- Connects one end of an 18650 cell to a lead in a floor robot. The same piece serves both ends.
- Datum: the cell's axis at the bay's end wall; heights upward, depths toward the cell.
- It slides up into a plastic slot, 10.9 wide and 0.6 deep, closed at height 4.8. A gap 3.6 wide goes on through the bay's roof, which ends at 10.95.
- Plastic shoulders stand in front to a depth of 1.6, with an opening 7.6 wide on the axis. Flat cell tops must touch as well as button tops.
- At the minus end a coil spring, 5.8 inside, is soldered on round the axis.
- The cell presses with up to about 11 N. 0.9 A, and 2.9 A for a moment at starting.
- A lead is soldered above the roof.
- 400,000 a year.

A flat cell top would rest on the shoulders and never reach a plain plate. So a dimple 1.7 high is pressed into the middle. With the 0.46 sheet it reaches a depth of 2.16, just over half a millimetre past the shoulders. Its base is 5.4 across, so at the minus end the same dimple centres the spring. One tool then makes both contacts.

The plate is backed by the end wall, so it needn't be springy. Plain DC01 strip does, nickel plated against rust and for soldering.

It is 10 wide, with two barbs on each edge that measure 11.0 across and bite into the 10.9 slot. They slope on the leading side and are square behind, so the plate goes up easily and stays. A tab 3 wide passes through the roof to height 15. Its 1.5 eye, at 13.3, holds the lead for soldering well above the plastic.

CAD program (CadQuery, mm):

```python
"""Cell contact, drawn lying flat: the cell's axis is z, the end wall is at z = 0, heights run along +y and depths along +z."""

import cadquery as cq

CONTACT_T, CONTACT_W, CONTACT_H, CONTACT_TAB, CONTACT_TOP = 0.46, 11, 9.6, 3, 15
DIMPLE_D = 2
DIMPLE_H = 1.7

CONTACT_EDGE = CONTACT_W / 2 - 0.5
CONTACT_BARBS = [corner for y in (-3.8, 0.4)
                 for corner in ((CONTACT_EDGE, y, 0), (CONTACT_W / 2, y, 0), (CONTACT_W / 2, y + 0.8, 0), (CONTACT_EDGE, y + 2.4, 0))]
CONTACT_HALF = [(CONTACT_EDGE, -CONTACT_H / 2, 0.4), *CONTACT_BARBS, (CONTACT_EDGE, CONTACT_H / 2, 0.8), (CONTACT_TAB / 2, CONTACT_H / 2, 0.3),
                (CONTACT_TAB / 2, CONTACT_TOP, 1)]
CONTACT = CONTACT_HALF + [(-x, y, r) for x, y, r in CONTACT_HALF[::-1]]
CONTACT_EYE, CONTACT_EYE_D = CONTACT_TOP - 1.7, 1.5

# Flat plate with its barbs and tab
contact = cq.Workplane("XY").polyline([(x, y) for x, y, r in CONTACT]).close().extrude(CONTACT_T)
for x, y, r in CONTACT:
    if r > 0:
        corner = cq.selectors.NearestToPointSelector((x, y, CONTACT_T / 2))
        contact = contact.edges("|Z").edges(corner).fillet(r)

# Pressed dimple with 45 degree sides, hollow from behind
dimple = (
    cq.Workplane("XZ")
    .polyline([(0, 0), (DIMPLE_D / 2 + DIMPLE_H, 0), (DIMPLE_D / 2, DIMPLE_H), (0, DIMPLE_H)])
    .close()
    .revolve(360, (0, 0, 0), (0, 1, 0))
)
contact = contact.union(dimple.translate((0, 0, CONTACT_T))).cut(dimple)

# Eye in the tab
eye = cq.Workplane("XY").center(0, CONTACT_EYE).circle(CONTACT_EYE_D / 2).extrude(CONTACT_T)
result = contact.cut(eye)
```
